Design the belly of a folding quadcopter. Datum: ground z = 0, craft centre, y toward the tail, mm.

It hangs from a plate with its underside at z = 42, M3 nuts at (±25.5, -49) and (±25.5, 56), and meets the canopy at z = 48.5: half widths 51.6 at y = 64, 32.5 at y = 6, 46 at y = -58; tail 87.5, nose -107.5.

Arms 4 thick, centred at z = 46, swing 73° toward the waist about (±34, ±77). Their pivots reach down to z = 34.4, and the motor leads come in beside them. Rubber feet with 7.2 stems plug in at (±23, -71) and (±26, 70), belly at z = 10. Each brings 13.5 N in a hard landing.

A 35 x 26 battery slides in from the tail at z = 14, into a tray 36.8 wide whose mouth is at y = 57. The tray's catch, a tongue 20 wide with its root at y = 32.5, bends down through the belly; its lip lies under the belly at y 65 to 72. A door closes the tail: its snap arms, 10 wide at x = ±21.2, z = 29, catch 3.3 inside the tail's face, and a fingertip must reach its lower edge. A camera tilts from 22.5° up to straight down about y = -74, z = 25, reaching 16.4. A light board screws down at (±16, -39), z = 17.5, and shines through the belly at (±10, -39). Speed controllers inside need air. A stop switch behind the left wall at y = -12 must be worked from outside. Sun; 10,000 a year.

So many openings and bosses in one thin cover call for an injection moulding. ASA is chosen for the sun. The wall is 1.3 mm with at least 1° of draft, and every opening is laid out so that the mould needs no side cores: edges where steel meets steel lean 3°.

Four hollow legs rise to the plate. Their screws go up from below and bear on a 1.5 mm floor, so landing loads pass from the feet through the belly and the legs into the plate. Ribs tie legs and foot bosses to the side walls.

The stop button is part of the wall: a tongue 12 mm wide and 20 mm long between two slits. Moved 0.8 mm at its tip it strains 1.5 x 1.3 x 0.8 / 20² = 0.4 %, which ASA stands many times.

The chin is raked, and a 30 mm wide window through it and the belly clears the camera's view from straight down to 10° up. Beyond that the nose enters the top of the picture. Inside the tail, ramps and ribs lift and centre the battery. Slots 2.4 mm wide vent the belly.

CAD program (CadQuery, mm):

```python
"""Lower shell."""

import math
import cadquery as cq

PIVOT_X, PIVOT_Y = 34, 77
CORNERS = {"front left": (1, -1), "front right": (-1, -1), "rear left": (1, 1), "rear right": (-1, 1)}
BELLY_Z = 10
LOWER_PLATE_Z = 42
PLATE_T, WASHER_T, ARM_T = 1.5, 0.5, 4
PLATE_GAP = ARM_T + 2 * WASHER_T
GAP_Z = LOWER_PLATE_Z + PLATE_T
PARTING_Z = GAP_Z + PLATE_GAP  # where the belly meets the canopy
WALL, DRAFT = 1.3, 1
SLOPE = math.tan(math.radians(DRAFT))
INSIDE_R, SHUT_OFF = WALL / 2, 3  # inside corners, and the lean of edges at which the mould's steel shuts on steel
TAIL_Y = 87.5
RIM = [(38.8, TAIL_Y), (51.6, 64), (44, 51.5), (39.5, 42), (36.2, 31), (33.6, 19), (32.5, 6), (33, -6), (34.9, -18), (37.8, -31), (41.4, -43),
       (46, -58), (38.6, -80.8), (28, -90.3), (0, -107.5)]
KEEL = [(28, TAIL_Y), (36, 64), (33.2, 51.5), (31, 42), (29, 31), (27.3, 19), (26.5, 6), (27, -6), (28.3, -18), (30, -31), (32, -43),
        (37, -58), (34, -78), (25, -86), (0, -97)]  # the belly's flat
CHIN = [(0, -107, 45), (0, -77, BELLY_Z)]  # raked, for the camera's view
BAY_HALF = 20.4
BAY_SILL = BELLY_Z + 2.5
HOOK_Z = 29
HOOK_W = 10
JAMB = 3.3
JAMB_W = 2.6
LEGS = [(x, y) for y in (-49, 56) for x in (-25.5, 25.5)]
FEET = [(s * x, y) for x, y in ((23, -71), (26, 70)) for s in (-1, 1)]  # the front ones stand on both sides of the camera
LEG_BORE = 7.2
LEG_FLOOR = 1.5
FOOT_NECK = 2.8
HEEL_ROOM, CORNER_SILL, ARM_SILL, ARM_SLOT_Y = 16.8, PARTING_Z - 10, PARTING_Z - 8, 39
PIVOT_ROOM, PIVOT_SILL = 13, PARTING_Z - 15
LENS_WINDOW = (30, -104, -59)  # width, from, to
VENTS = [(x, y) for x in (-22, 22) for y in (-26, -14, 20, 32)] + [(x, y) for x in (-9, -3, 3, 9) for y in (0, 24)]
VENT_L, VENT_W = 9, 2.4
CATCH_WINDOW, DOOR_NOTCH = (31, 77), 14
RAMP_X, RAMP_TOP_Y, GUIDE_Y, GUIDE_H, GUIDE_FLARE, RIB_T = 12.5, 66, 62, 8.5, 2.6, 1  # ramps and guides lead the pack from the opening into its tray
TABS_Y = (-31, 31)
LIGHT_Y, LIGHT_X, LIGHT_SCREW_X, LIGHT_Z = -39, 10, 16, BELLY_Z + 7.5
BUTTON_X, BUTTON_Y, BUTTON_W, BUTTON_L, BUTTON_SLIT = 32.5, -12, 12, 20, 1  # the stop button, a tongue of the left wall; x is its inner face
BOSS_D, PILOT_D, PILOT_DRAFT = 4.6, 1.8, 0.5  # for 2.2 thread-forming screws
PACK_Z = BELLY_Z + 4
TRAY_HALF = 18.4
TRAY_BACK = 57
CATCH_W = 20
PIVOTS = [(sx * PIVOT_X, sy * PIVOT_Y) for sx, sy in CORNERS.values()]


def several(solids):
    """A workplane that holds these solids."""
    return cq.Workplane("XY").newObject(list(solids))


def span(xs, ys, zs):
    """A box between these limits."""
    return cq.Solid.makeBox(abs(xs[1] - xs[0]), abs(ys[1] - ys[0]), abs(zs[1] - zs[0]), cq.Vector(min(xs), min(ys), min(zs)))


def pin(x, y, z0, z1, d, draft=DRAFT):
    """An upright cone, d across at z0, that narrows toward z1 by its draft (or widens, if that is negative)."""
    r0, r1, h = d / 2, d / 2 - abs(z1 - z0) * math.tan(math.radians(draft)), abs(z1 - z0)
    base, up = cq.Vector(x, y, z0), cq.Vector(0, 0, math.copysign(1, z1 - z0))
    return cq.Solid.makeCone(r0, r1, h, base, up) if draft else cq.Solid.makeCylinder(r0, h, base, up)


def tapered(xs, ys, z0, z1, draft=DRAFT):
    """A block with these limits at z0 that narrows toward z1 by its draft (or widens, if that is negative)."""
    def ring(z, d):
        x0, x1, y0, y1 = min(xs) + d, max(xs) - d, min(ys) + d, max(ys) - d
        return cq.Wire.makePolygon([cq.Vector(x0, y0, z), cq.Vector(x1, y0, z), cq.Vector(x1, y1, z), cq.Vector(x0, y1, z)], close=True)
    return cq.Solid.makeLoft([ring(z0, 0), ring(z1, abs(z1 - z0) * math.tan(math.radians(draft)))], True)


def inward(a, b):
    """The inward normal of a side of a half outline, which runs clockwise."""
    return cq.Vector(b[1] - a[1], a[0] - b[0], 0).normalized()


def body_outline(half, z, inset):
    """The body's plan at height z. inset(k, n) is how far the side with inward normal n moves in at point k."""
    line = [(-half[0][0], half[0][1]), *half, (-half[-2][0], half[-2][1])]
    pts = []
    for k, (a, b, c) in enumerate(zip(line, line[1:], line[2:])):
        m, n = inward(a, b), inward(b, c)
        turn = m.cross(n).z
        if turn < -0.1:  # a corner is mitred
            d, e = inset(k, m), inset(k, n)
            move = cq.Vector((d * n.y - e * m.y) / turn, (e * m.x - d * n.x) / turn, 0)
        else:
            mean = (m + n).normalized()
            move = mean * inset(k, mean)
        pts.append(cq.Vector(b[0], b[1], z) + move)
    pts[-1] = cq.Vector(0, pts[-1].y, z)
    left = [cq.Vector(-p.x, p.y, z) for p in reversed(pts)]
    steps = [i / 10 for i in range(11)]
    corners = pts[11:] + left[1:4]
    return cq.Wire.assembleEdges([
        cq.Edge.makeLine(left[-1], pts[0]),
        cq.Edge.makeLine(pts[0], pts[1]),
        cq.Edge.makeSpline(pts[1:12], parameters=steps),
        *(cq.Edge.makeLine(p, q) for p, q in zip(corners, corners[1:])),
        cq.Edge.makeSpline(left[3:14], parameters=steps),
        cq.Edge.makeLine(left[-2], left[-1]),
    ])


def belly(depth):
    """The lower shell's body, depth under its skin: the rim's outline draws in to the keel's."""
    height, wires = PARTING_Z - BELLY_Z, []
    run = [cq.Vector(b[0] - a[0], b[1] - a[1], 0) for a, b in zip(RIM, KEEL)]
    for level in range(7):
        z = PARTING_Z + depth + (BELLY_Z - PARTING_Z) * level / 6
        t = (PARTING_Z - z) / height
        half = [(a[0] + r.x * t**3, a[1] + r.y * t**3) for a, r in zip(RIM, run)]
        wires.append(body_outline(half, z, lambda k, n: t * height * SLOPE + depth * math.hypot(1, run[k].dot(n) * 3 * t * t / height)))
    top, foot = cq.Vector(*CHIN[0]), cq.Vector(*CHIN[1])
    out = cq.Vector(1, 0, 0).cross(foot - top).normalized() * -1
    front = cq.Workplane(cq.Plane(top - out * depth, cq.Vector(1, 0, 0), out)).rect(300, 300).extrude(100)
    body = cq.Workplane(obj=cq.Solid.makeLoft(wires)).cut(front)
    if depth:
        body = body.edges("not >Z").fillet(INSIDE_R)
    return body


def pack_guides():
    """Two ramps lift the pack from the sill to the tray's floor, and two ribs centre it."""
    floor, start, end = BELLY_Z + WALL, TAIL_Y - 1.5, TRAY_BACK + 0.5
    ramp = (
        cq.Workplane("YZ", origin=(RAMP_X, 0, 0))
        .polyline([(end, floor), (start, floor), (start, BAY_SILL), (RAMP_TOP_Y, PACK_Z), (end + 3, PACK_Z), (end, PACK_Z - 0.5)])
        .close()
        .extrude(RIB_T)
    )
    run = cq.Vector(GUIDE_FLARE, start - GUIDE_Y, 0)
    place = cq.Location(cq.Plane(cq.Vector(TRAY_HALF + 0.3, GUIDE_Y, 0), run, cq.Vector(0, 0, 1)))
    rib = tapered((0, run.Length), (-RIB_T, 0), PACK_Z + GUIDE_H, floor, -0.5).moved(place)
    return ramp.union(several([rib])).mirror("YZ", union=True)


def lower_shell_forms():
    top, floor = PARTING_Z + WALL, BELLY_Z + WALL
    tabs = [(s, x - WALL - 0.4, (y - 0.55, y + 0.55)) for x, y in RIM if y in TABS_Y for s in (-1, 1)]

    openings = (
        cq.Workplane("XY", origin=(0, 0, BELLY_Z))
        .pushPoints(VENTS)
        .slot2D(VENT_L, VENT_W, 90)
        .pushPoints([(-LIGHT_X, LIGHT_Y), (LIGHT_X, LIGHT_Y)])
        .circle(3)
        .extrude(WALL + 0.5)
    )
    catch_window = (  # the lip of the battery's catch comes out here
        cq.Workplane("XY", origin=(0, sum(CATCH_WINDOW) / 2, BELLY_Z))
        .rect(CATCH_W + 2, CATCH_WINDOW[1] - CATCH_WINDOW[0])
        .extrude(WALL + 0.5)
        .edges("|Z")
        .fillet(1)
    )
    lens_window = (
        cq.Workplane("XY", origin=(0, sum(LENS_WINDOW[1:]) / 2, BELLY_Z))
        .placeSketch(cq.Sketch().rect(LENS_WINDOW[0], LENS_WINDOW[2] - LENS_WINDOW[1]).vertices().fillet(10))
        .extrude(LOWER_PLATE_Z - BELLY_Z, taper=DRAFT)
    )
    outer = (
        belly(0)
        .cut(several(pin(x, y, BELLY_Z, LOWER_PLATE_Z - LEG_FLOOR, LEG_BORE) for x, y in LEGS))
        .cut(several(pin(x, y, BELLY_Z, LOWER_PLATE_Z + 0.5, 3.6, 0) for x, y in LEGS))
        .cut(several(pin(x, y, BELLY_Z, BELLY_Z + FOOT_NECK + 0.5, LEG_BORE, 0) for x, y in FEET))
        .cut(openings)
        .cut(catch_window)
        .cut(lens_window)
        .cut(several([pin(0, TAIL_Y + 1, BELLY_Z, BAY_SILL + 1, DOOR_NOTCH)]))  # a fingertip reaches the door's edge here
        .union(several(tapered((s * (edge - 2), s * edge), ys, PARTING_Z - 1, PARTING_Z + 2) for s, edge, ys in tabs))  # tabs that locate the upper shell
    )

    room = (
        belly(WALL)
        .cut(several(pin(x, y, floor, LOWER_PLATE_Z, LEG_BORE + 2 * WALL) for x, y in LEGS))
        .cut(several(pin(x, y, floor, BELLY_Z + FOOT_NECK, LEG_BORE + 2 * WALL) for x, y in FEET))
    )
    room = (
        room.edges("%CIRCLE")
        .filter(lambda e: e.IsClosed() and abs(e.Center().z - floor) < 0.01)
        .fillet(INSIDE_R)  # their roots
    )
    room = room.cut(several(
        tapered((x + math.copysign(LEG_BORE / 2 + 0.8, x), x * 1.8), (y - 0.6, y + 0.6), floor, floor + 5) for x, y in LEGS + FEET
    ))  # ribs tie them to the wall
    for s, edge, ys in tabs:
        room = (
            room.cut(several([tapered((s * (edge - 2), s * (edge + 3)), ys, PARTING_Z - 1, BELLY_Z, -0.5)]))
            .cut(several([tapered((s * (edge - 2), s * (edge + 3)), ys, PARTING_Z - 1, PARTING_Z)]))
            .cut(several([tapered((s * (edge - 2), s * edge), ys, PARTING_Z - 1, PARTING_Z + 2)]))
        )
    for x in (-LIGHT_SCREW_X, LIGHT_SCREW_X):
        room = (
            room.cut(several([pin(x, LIGHT_Y, LIGHT_Z, BELLY_Z, BOSS_D, -DRAFT)]))
            .union(several([pin(x, LIGHT_Y, LIGHT_Z, LIGHT_Z - 6.1, PILOT_D, PILOT_DRAFT)]))
        )
    room = room.cut(pack_guides())
    jamb = TAIL_Y - JAMB - (PARTING_Z - floor) * SLOPE
    room = room.cut(several(
        tapered((s * (BAY_HALF - 0.5), s * (BAY_HALF + JAMB_W)), (jamb, TAIL_Y + 3), floor, HOOK_Z + HOOK_W / 2) for s in (-1, 1)
    ))
    wall = (BUTTON_X - 4, BUTTON_X + 4)  # two slits and a gap at the rim free the stop button
    room = room.union(several(
        tapered(wall, (BUTTON_Y + s * BUTTON_W / 2, BUTTON_Y + s * (BUTTON_W / 2 + BUTTON_SLIT)), PARTING_Z - BUTTON_L, top, -SHUT_OFF)
        for s in (-1, 1)
    ))
    room = room.union(several([span(wall, (BUTTON_Y - BUTTON_W / 2, BUTTON_Y + BUTTON_W / 2), (PARTING_Z - 0.4, top))]))
    for x, y in PIVOTS:  # the arms, their heels, the pivots' springs and the motor leads pass here
        room = (
            room.union(several([pin(x, y, CORNER_SILL, top, 2 * HEEL_ROOM, -SHUT_OFF), pin(x, y, PIVOT_SILL, top, 2 * PIVOT_ROOM, -SHUT_OFF)]))
            .union(several([tapered((x * 0.95, x * 1.7), (math.copysign(ARM_SLOT_Y, y), y), ARM_SILL, top, -SHUT_OFF)]))
        )
    room = room.union(several([tapered((-PIVOT_X, PIVOT_X), (TAIL_Y - 6, TAIL_Y + 3), CORNER_SILL, top, -SHUT_OFF)]))
    way_in = several([tapered((-BAY_HALF, BAY_HALF), (TAIL_Y - 6, TAIL_Y + 3), BAY_SILL, top, -SHUT_OFF)]).cut(pack_guides())
    room = room.union(way_in)  # the battery's way in
    return outer, room


outer, room = lower_shell_forms()
result = outer.cut(room)
```
